- Finishes the front end of a slot in a walk-on floor and holds a rubber wiper against a moving shield.
- Datum: x 0 is the slot's middle, y is measured from the floor's turning axis, z 0 is the floor's top.
- The slot is 310 mm wide. The floor panel, 8 mm aluminium, begins at y 952. It is in two halves, with a gap of 8 mm between them at x 0.
- The shield's round face is at y 944.5 at floor level and at y 938 ten millimetres higher.
- The wiper is glued to this part's rear face and needs a flat 10 mm high.
- Strips on either side end at x ±155. Their front edges are at y 974 and 976.
- People step on it, and the wiper drags along the shield.
- Quantity: six a year.

This is a bar with one useful face. The wiper asks for a flat 10 mm high, so the strip is cut from 10 mm 5052 sheet by laser, and the cut edge serves as the gluing face.

It lies from y 950 to 974. The rear face stands 2 mm past the panel's edge, so the wiper hangs clear of the panel, and 5.5 mm still remain to the shield at floor level. The front edge lines up with one neighbouring strip and lies 2 mm behind the other's. At 306 mm long it leaves 2 mm to the strips at both ends, and its corners are rounded to 3 mm.

Four 5.5 mm holes, 80 mm apart, take M5 screws into the panel, two into each half. They lie on the middle line at y 962, which leaves 10 mm from the thread's centre to the panel's edge.

The part in CadQuery (millimetres):

```python
"""Nose strip. Here x is measured from the floor's turning axis, so the slot's middle lies at x 227."""

import cadquery as cq

SLOT_X, SLOT_HALF = 227, 155  # the slot's middle, and half its width
STRIP_T = 10

NOSE_Y = 962
NOSE_W = 24
NOSE_SCREWS = [(SLOT_X + x, NOSE_Y) for x in (-120, -40, 40, 120)]

result = (
    cq.Workplane("XY")
    .center(SLOT_X, NOSE_Y)
    .rect(2 * (SLOT_HALF - 2), NOSE_W)
    .extrude(STRIP_T)
    .edges("|Z")
    .fillet(3)
    .faces(">Z")
    .workplane(origin=(0, 0, STRIP_T))
    .pushPoints(NOSE_SCREWS)
    .hole(5.5)
)
```
